Two of these connect a 4 kg door to its hinge pins, one under the bottom rail and one on the top rail. From the hinge axis, x points outward and y forward along the shut door.

The rail is 20 wide with its middle at x −5.1; M4 threads wait inside it at y 20 and y 66. The pin is 5.94 across, reaches up to 8 into the part, and has a 10 mm shoulder that the lower one rests on. Between shoulder and rail there are 20 at the bottom, and 21.5 at the top, where the door has 1.5 of play. The door's skin begins at x 6, the cabinet's wall at x −21, and the part has to clear both through a swing of 110°. The pins bear up to 440 N sideways. There is no lubrication, and cleaners wipe the area with disinfectant. 400 a year.

Brass C360 runs dry on a steel pin, so the eye needs no bush, and it cuts easily. The leaf is a block sawn from 20 x 20 bar, which fills the space between bottom rail and shoulder with no other machining than its holes.

It is 80 long: 6 behind the hinge axis and 74 ahead of it. Lying flush with the rail, its sides are at x 4.9 and −15.1. The skin stays 1.1 away. The far rear corner swings on a radius of 16, inside the 21 to the wall.

The eye is reamed to 6 right through, so one part serves top and bottom. At the top, where the pin engages by about 6.5, 440 N gives 11 MPa on the bore. The thin spot is the 1.9 left between eye and outer side; widening it would mean a bar wider than the rail. Two 4.5 holes, 46 apart, take the M4 screws.

CAD program (build123d, mm):

```python
"""Hinge leaf. The hinge is z; it lies along the middle of the door's rail.

x is outward, as in the brief, but y is rearward here: the brief's y 20 is y = -20.
"""

from build123d import *

CLEAR = {3: 3.4, 4: 4.5, 5: 5.5, 6: 6.6, 8: 9, 10: 11}  # clearance holes
WALL = 3
HALF = 230
TUBE = 20
TAPE_T = 1.1
TUBE_X = HALF - WALL - TAPE_T - TUBE / 2
HINGE = (221, 274)
HINGE_D = 6
LEAF_W, LEAF_T, LEAF_L, LEAF_TAIL, LEAF_SCREWS = TUBE, 20, 74, 6, (20, 66)
LEAF_X = TUBE_X - HINGE[0]

with BuildPart() as leaf:
    with BuildSketch():
        with Locations((LEAF_X, (LEAF_TAIL - LEAF_L) / 2)):
            Rectangle(LEAF_W, LEAF_L + LEAF_TAIL)
        Circle(HINGE_D / 2, mode=Mode.SUBTRACT)
        with Locations(*[(LEAF_X, -y) for y in LEAF_SCREWS]):
            Circle(CLEAR[4] / 2, mode=Mode.SUBTRACT)
    extrude(amount=LEAF_T)

result = leaf.part
```
